Two steel yokes with magnets face each other in a hard drive, and three posts hold them apart. Heights run from the lower yoke's upper face.

- The yokes must stand 6.2 mm apart; the coil swings between them.
- Each yoke is 3 mm thick, with a 3.5 mm hole for each post.
- From below, a fixed dowel reaches 0.8 mm into the lower hole. The post mustn't touch it.
- The post stays in the lower yoke during handling. The upper yoke is lowered onto all three posts while the magnets pull at it with about 70 N.
- An M2 screw runs through yokes and post and clamps them with up to 500 N.
- Two posts carry a rubber sleeve, 10 mm outside, with at least 2.5 mm of rubber; on the third a small latch turns.
- Quantity: 1,500,000 a year.

The length between the shoulders sets the magnets' gap, so the body is 6.2 mm long and the screw clamps straight through it. At 1.5 million a year a hollow stepped pin is a job for cold heading, in C10C steel, then nickel plating.

- **Body:** 4.6 mm across, plain and round for sleeve and latch, with 2.7 mm left for the rubber. Its shoulder outside the 3.5 mm hole has 7 mm², so 500 N presses with about 71 MPa, which mild steel bears.
- **Foot:** knurled to 3.56 mm for a press fit. It is 1.75 mm long and ends 0.45 mm short of the dowel.
- **Pilot:** 3.4 mm across and 2.6 mm long, with a tapered tip. It enters the upper yoke 2.6 mm above its seat, keeps it from sliding sideways from there on, and stays below its upper face. At that height the 1.5 mm thick magnets are 5.8 mm apart instead of 3.2 mm and already pull with roughly half of the 70 N, so a fixture must guide the yoke until all three pilots are in their holes.
- **Bore:** 2.2 mm, which clears the M2 screw.

CAD program (OpenSCAD, mm):

```openscad
// Yoke post. Its knurled foot is pressed into the lower yoke, clear of the base's dowel, and its pilot leads the upper one down

$fn = 96;

DOWEL_D = 3.4;
YOKE_GAP = 6.2;
YOKE_HOLE_D = 3.5;
YOKE_POST_D = 4.6;
YOKE_POST_BORE = 2.2;
SPIGOTS = [1.75, 2.6];

module post_profile() {
    foot = SPIGOTS[0];
    pilot = SPIGOTS[1];
    tight = YOKE_HOLE_D / 2 + 0.03;
    loose = DOWEL_D / 2;
    r = YOKE_POST_D / 2;
    bore = YOKE_POST_BORE / 2;

    polygon([
        [bore, -foot],
        [tight, -foot],
        [tight, 0],
        [r, 0],
        [r, YOKE_GAP],
        [loose, YOKE_GAP],
        [loose, YOKE_GAP + pilot - 0.7],
        [loose - 0.25, YOKE_GAP + pilot],
        [bore, YOKE_GAP + pilot]
    ]);
}

module post() {
    rotate_extrude() post_profile();
}

post();
```
